Behind this part lies the oil-filled gear chamber of a robot's wrist. It is the round face that people see on the robot's side, and fitters take it off to set the gears.

Interfaces, from the chamber's axis and its machined seat:
- chamber 114 mm across;
- seat in a recess 147 mm across and 5 mm deep, in which the part should lie flush at its edge;
- eight M4 threads on a 130 mm circle, the first at 15°;
- an O-ring of 2 mm cord in the seat, on a 120 mm circle, in a groove 1.5 mm deep;
- screw heads on the turning gear come within 4 mm of the seat plane.

It sees oil inside, metal dust and coolant outside. Low mass counts, as the wrist rides at the end of the arm. 1,500 a year.

Low mass and a shaped outer face suit a sand casting in A356. The face stays as cast; only back, spigot, rim and holes are machined, and the outside is painted.

The disc is 146 mm across, 0.5 mm clear of its recess all round, and its rim is 5 mm thick, so it lies flush. The back seats metal to metal and squeezes the O-ring by the groove's depth, so screw torque does not change the seal. A spigot of 113.8 mm centres it. It enters only 2.5 mm, which leaves 1.5 mm to the turning screw heads.

Eight countersunk M4 screws keep the rim smooth where dust would collect.

Inside the rim the face drops to 2 mm above the seat plane, leaving 4.5 mm of metal, then rises in a shallow dome to a central boss with an M5 thread.

The model, in build123d:

```python
"""Wrist cover."""

import math
from collections import namedtuple
from build123d import *

STOCK = 3
LEAD = 0.5
MILLED_PLAY = 0.1  # for each milled face of a slip fit
DOWEL_PLAY, DOWEL_TRAVEL = 0.02, 1.5  # room of a dowel that only clocks, across its slot and along it
PITCH = {3: 0.5, 4: 0.7, 5: 0.8, 6: 1, 8: 1.25, 10: 1.5, 12: 1.75, 16: 2}
TAP_DRILL = {3: 2.5, 4: 3.3, 5: 4.2, 6: 5, 8: 6.8, 10: 8.5, 12: 10.2}
CLEAR = {3: 3.4, 4: 4.5, 5: 5.5, 6: 6.6, 8: 9, 10: 11, 16: 18}
GLAND_WIDTH = 2.8
GLAND_DEPTH = 1.5
WAYS = {"+X": Vector(1, 0, 0), "+Y": Vector(0, 1, 0), "+Z": Vector(0, 0, 1),
        "-X": Vector(-1, 0, 0), "-Y": Vector(0, -1, 0), "-Z": Vector(0, 0, -1)}
ACROSS = {"X": "+Y", "Y": "+X", "Z": "+X"}
ORIGIN = (0, 0, 0)


def seat(way, at=ORIGIN, turn=0):
    """The place of a round piece whose z points that way."""
    return Plane(at, WAYS[ACROSS[way[1]]], WAYS[way]).location * Rot(0, 0, turn)


def level(axis, at):
    """The sketch plane across an axis; its coordinates are (y, z), (x, z) or (x, y)."""
    return {"X": Plane.YZ.offset(at), "Y": Plane.XZ.offset(-at), "Z": Plane.XY.offset(at)}[axis]


def spots(axis, at, points):
    return [tuple(level(axis, at).from_local_coords(p[:2])) for p in points]


def polar(radius, angle, centre=(0, 0)):
    return (centre[0] + radius * math.cos(math.radians(angle)), centre[1] + radius * math.sin(math.radians(angle)))


def circle_of(diameter, count, start=0, centre=(0, 0)):
    return [polar(diameter / 2, start + 360 * k / count, centre) for k in range(count)]


def box_of(u0, u1, v0, v1):
    return [(u0, v0), (u1, v0), (u1, v1), (u0, v1)]


def about(centre, width, height):
    return box_of(centre[0] - width / 2, centre[0] + width / 2, centre[1] - height / 2, centre[1] + height / 2)


def corners(points, radius=0):
    """Each corner of a polygon as (start, middle, end) of its round, or as one point. A third number is a corner's own radius."""
    out = []
    for k, p in enumerate(points):
        here, r = Vector(p[:2]), p[2] if len(p) > 2 else radius
        back, on = ((Vector(q[:2]) - here).normalized() for q in (points[k - 1], points[(k + 1) % len(points)]))
        half = math.radians(back.get_angle(on)) / 2
        out.append((here + back * r / math.tan(half), here + (back + on).normalized() * (r / math.sin(half) - r), here + on * r / math.tan(half)) if r else (here,))
    return out


def outline(points, radius=0):
    """A sketch face: a polygon with rounded corners."""
    rounds, edges = corners(points, radius), []
    for here, after in zip(rounds, rounds[1:] + rounds[:1]):
        if len(here) == 3:
            edges.append(Edge.make_three_point_arc(*here))
        if (after[0] - here[-1]).length > 1e-6:
            edges.append(Edge.make_line(here[-1], after[0]))
    return Face(Wire(edges))


def inset(points, by, radius=0):
    """The polygon with each side moved inward; its rounds stay concentric."""
    sense = math.copysign(1, sum(a[0] * b[1] - a[1] * b[0] for a, b in zip(points, points[1:] + points[:1])))
    out = []
    for k, p in enumerate(points):
        here, r = Vector(p[:2]), p[2] if len(p) > 2 else radius
        a, b = (here - Vector(points[k - 1][:2])).normalized(), (Vector(points[(k + 1) % len(points)][:2]) - here).normalized()
        moved = here + Vector(-a.Y - b.Y, a.X + b.X) * (sense * by / (1 + a.dot(b)))
        out.append((moved.X, moved.Y, r and max(r - by * math.copysign(1, sense * a.cross(b).Z), 0.5)))
    return out


def faceted(axis, sections, radius=0):
    """A body with flat facets through polygons (place along the axis, points)."""
    return Solid.make_loft([level(axis, at) * outline(points, radius).outer_wire() for at, points in sections], ruled=True)


def slab(axis, points, start, end, radius=0, draft=0, edge=0):
    """A polygon drawn out along an axis; it narrows by the draft, and edge rounds its far rim."""
    if draft:
        solid = faceted(axis, [(start, points), (end, inset(points, abs(end - start) * math.tan(math.radians(draft)), radius))], radius)
    else:
        solid = Solid.extrude(level(axis, start) * outline(points, radius), WAYS["+" + axis] * (end - start))
    far = solid.faces().sort_by(Axis(ORIGIN, WAYS["+" + axis] * (end - start)))[-1]
    return solid.fillet(edge, far.edges()) if edge else solid


def barrel(profile, way="+Z", at=ORIGIN):
    """A closed profile of (radius, height) or (radius, height, round), revolved."""
    return seat(way, at) * Solid.revolve(Plane.XZ * outline(profile), 360, Axis.Z)


def rod(diameter, start, end, way="+Z", at=ORIGIN, draft=0, edge=0):
    tip = diameter / 2 - abs(end - start) * math.tan(math.radians(draft))
    return barrel([(0, start), (diameter / 2, start), (tip, end, edge), (0, end)], way, at)


def steps(start, *lands, hole=False, lead=LEAD):
    """The (radius, height) line of a turned face from (diameter, up to) lands; each outside corner is chamfered."""
    sign, line, z = -1 if hole else 1, [], start
    radii = [-sign * 1e3, *(d / 2 for d, _ in lands), -sign * 1e3]
    for k, (d, end) in enumerate(lands):
        r = d / 2
        line += [(r - sign * lead, z), (r, z + lead)] if sign * (r - radii[k]) > lead * 1.5 else [(r, z)]
        line += [(r, end - lead), (r - sign * lead, end)] if sign * (r - radii[k + 2]) > lead * 1.5 else [(r, end)]
        z = end
    return line


Facing = namedtuple("Facing", "way at points above", defaults=(STOCK + 3,))
Bore = namedtuple("Bore", "way at points d depth cored lead above", defaults=(0, LEAD, 0))
Spotface = namedtuple("Spotface", "way at points d above")
Drill = namedtuple("Drill", "way at points d depth sink", defaults=(0,))
Tap = namedtuple("Tap", "way at points d depth through", defaults=(0,))
Pocket = namedtuple("Pocket", "way at points radius above")
Gland = namedtuple("Gland", "way at points d length", defaults=(0,))
Thread = namedtuple("Thread", "way at points d depth pitch")  # a fine thread in the mouth of a bore
Keyseat = namedtuple("Keyseat", "way at points key")
DowelSlot = namedtuple("DowelSlot", "way at point d depth toward")  # it points toward the pilot or dowel that locates the piece


def drilled_depth(cut):
    """How deep the full diameter of the pilot drill goes under a tap or reamer."""
    if isinstance(cut, Tap):
        return cut.through or cut.depth + 3 * PITCH[cut.d]
    return cut.depth + (0 if cut.through else 1)


def stadium(d, length):
    return outline(about((0, 0), length + d, d), d / 2) if length else Face(Wire.make_circle(d / 2))


def slot_plan(cut):
    """The corners of a dowel's slot, with their rounds."""
    r, angle = (cut.d + DOWEL_PLAY) / 2, math.degrees(math.atan2(cut.toward[1] - cut.point[1], cut.toward[0] - cut.point[0]))
    return [(*polar(v, angle + 90, polar(u, angle, cut.point)), r) for u, v in about((0, 0), 2 * r + DOWEL_TRAVEL, 2 * r)]


def cutter(cut):
    """What one feature removes, drawn with its face at z = 0."""
    if isinstance(cut, Gland):
        return Solid.extrude(Face(stadium(cut.d + GLAND_WIDTH, cut.length).outer_wire(), [stadium(cut.d - GLAND_WIDTH, cut.length).outer_wire()]), (0, 0, -GLAND_DEPTH))
    if isinstance(cut, Keyseat):
        return slab("Z", about((0, 0), cut.key.width, cut.key.length), -cut.key.sunk, 1, cut.key.width / 2)
    r = cut.d / 2
    if isinstance(cut, Spotface):
        return rod(cut.d, 0, cut.above)
    if isinstance(cut, Thread):
        return rod(cut.d, -cut.depth, 0)
    if isinstance(cut, Bore):
        mouth = [(r, -cut.lead), (r + cut.lead, 0)] if cut.lead else [(r, cut.above)]
        return barrel([(0, -cut.depth), (r, -cut.depth), *mouth, (0, mouth[-1][1])])
    if isinstance(cut, Drill):
        return barrel([(0, -cut.depth), (r, -cut.depth), *([(r, r - cut.sink / 2), (cut.sink / 2, 0)] if cut.sink else [(r, 0)]), (0, 0)])
    pilot, deep = (TAP_DRILL[cut.d] if isinstance(cut, Tap) else cut.d - 0.2) / 2, drilled_depth(cut)
    if deep == cut.depth:
        return rod(cut.d, -deep, 0)
    point = 0 if cut.through else pilot * math.tan(math.radians(20))
    return barrel([(0, -deep - point), (pilot, -deep), (pilot, -cut.depth), (r, -cut.depth), (r, 0), (0, 0)])


def machine(cuts):
    """Takes a list of machined features off the part that is being built."""
    chips = []
    for cut in cuts:
        axis, out = cut.way[1], int(cut.way[0] + "1")
        if isinstance(cut, (Facing, Pocket)):
            chips.append(slab(axis, cut.points, cut.at, cut.at + out * cut.above, getattr(cut, "radius", 0)))
        elif isinstance(cut, DowelSlot):
            chips.append(slab(axis, slot_plan(cut), cut.at, cut.at - out * cut.depth))
        else:
            tool = cutter(cut)
            chips += [seat(cut.way, p) * tool for p in spots(axis, cut.at, cut.points)]
    if chips:
        add(chips, mode=Mode.SUBTRACT)


COVER_D = 146
CHAMBER_5 = 114
COVER_SCREWS = circle_of(130, 8, 15)
CENTRE = [(0, 0)]
COVER_RIM, COVER_BOSS, COVER_SPIGOT = 5, 8, 2.5
COVER_FACE = [(52, COVER_RIM, 1), (49, 2, 1), (32, 5.5, 60), (17, 6.5), (16, COVER_BOSS, 0.5), (0, COVER_BOSS)]
COVER_BACK = steps(-COVER_SPIGOT, (CHAMBER_5 - 2 * MILLED_PLAY, 0), (COVER_D, COVER_RIM))  # spigot, back and rim are machined
COVER_CUTS = [Drill("+Z", COVER_RIM, COVER_SCREWS, CLEAR[4], COVER_RIM, 9.2), Tap("+Z", COVER_BOSS, CENTRE, 5, 5)]

with BuildPart() as cover:
    with BuildSketch(Plane.XZ):
        add(outline([(0, -COVER_SPIGOT), *COVER_BACK, *COVER_FACE]))
    revolve(axis=Axis.Z)
    machine(COVER_CUTS)

result = cover.part
```
